A cabinet door hangs between two shoulder screws, one below and one above. Each needs an anchor on its frame rail, and one design should serve both places.

Datum: the hinge axis on the lower rail's top face; x toward the door's free edge, y back. The rail has a slot 8 for M6 T-nuts along y = 5. The door's edge is 17 above the rail and rests on a 1.6 mm washer. The screw's M6 thread is 11 long, and its shoulder sits on the anchor. The upper rail mirrors all this, top to bottom, except the washer: there the 1.6 mm stays open, and the door is free to rise.

A cover sheet lies 8.5 in front of the axis, the rail ends 20 behind it, and a bracket begins 29 to the left. A push of 100 N on the open door, levered against its stop, loads each screw sideways with 1500 N. Two per machine, 40 a year.

The height is what remains under the door: 17 - 1.6 = 15.4 mm. That is enough for the whole M6 thread, which a sheet bracket wouldn't give, so the part is milled from aluminium plate.

The slot runs 5 mm behind the hinge axis. Turned over for the upper rail, the block would put its thread 5 mm on the wrong side, so it has two M6 threads, 5 mm either side of the slot's line. Each place uses one of them, and one part serves both.

Two M6 screws hold it at x = 18 and 38, beside the pivot. The door sweeps just 1.6 mm above, so their heads are sunk: 5 mm of metal stays under each, and the 6 mm head ends at 11. The body is 56 x 24. It reaches 7 mm in front of the axis and 17 behind, inside cover and rail.

The part in CadQuery (millimetres):

```python
"""Pivot block. One of its two tapped holes serves below the door, the other above.
Its origin is on the slot's line, 5 behind the hinge axis"""

import cadquery as cq

CLEAR = {3: 3.4, 4: 4.5, 5: 5.5, 6: 6.6, 8: 9}
COUNTERBORE = {3: 6, 4: 8, 5: 10, 6: 11, 8: 14}

CELL, WIDE = 30, 60  # 30-series profile, slot 8
HALF = CELL / 2
CASTOR_H = 75
FOOT_T = 15
BASE_Z = CASTOR_H + FOOT_T
SEAT_Z = 740
SILL_Z = BASE_Z + WIDE
MIDDLE_POST = SEAT_Z - WIDE - SILL_Z
DOOR_H = 496
PIVOT_IN = 10
PIVOT_SIZE = 6
PIVOT_WASHER, PIVOT_SCREWS, PIVOT_GRIP = 1.6, (18, 38), 5
PIVOT_H = (MIDDLE_POST - DOOR_H) / 2 - PIVOT_WASHER

pivot = (
    cq.Workplane("XY", origin=(19, 0, 0))
    .rect(56, 24)
    .extrude(PIVOT_H)
    .edges("|Z")
    .fillet(2)
    .faces(">Z")
    .workplane(origin=(0, 0, 0))
    .pushPoints([(0, PIVOT_IN - HALF), (0, HALF - PIVOT_IN)])
    .hole(PIVOT_SIZE)
    .faces(">Z")
    .workplane(origin=(0, 0, 0))
    .pushPoints([(x, 0) for x in PIVOT_SCREWS])
    .cboreHole(CLEAR[6], COUNTERBORE[6], PIVOT_H - PIVOT_GRIP)
)

result = pivot
```
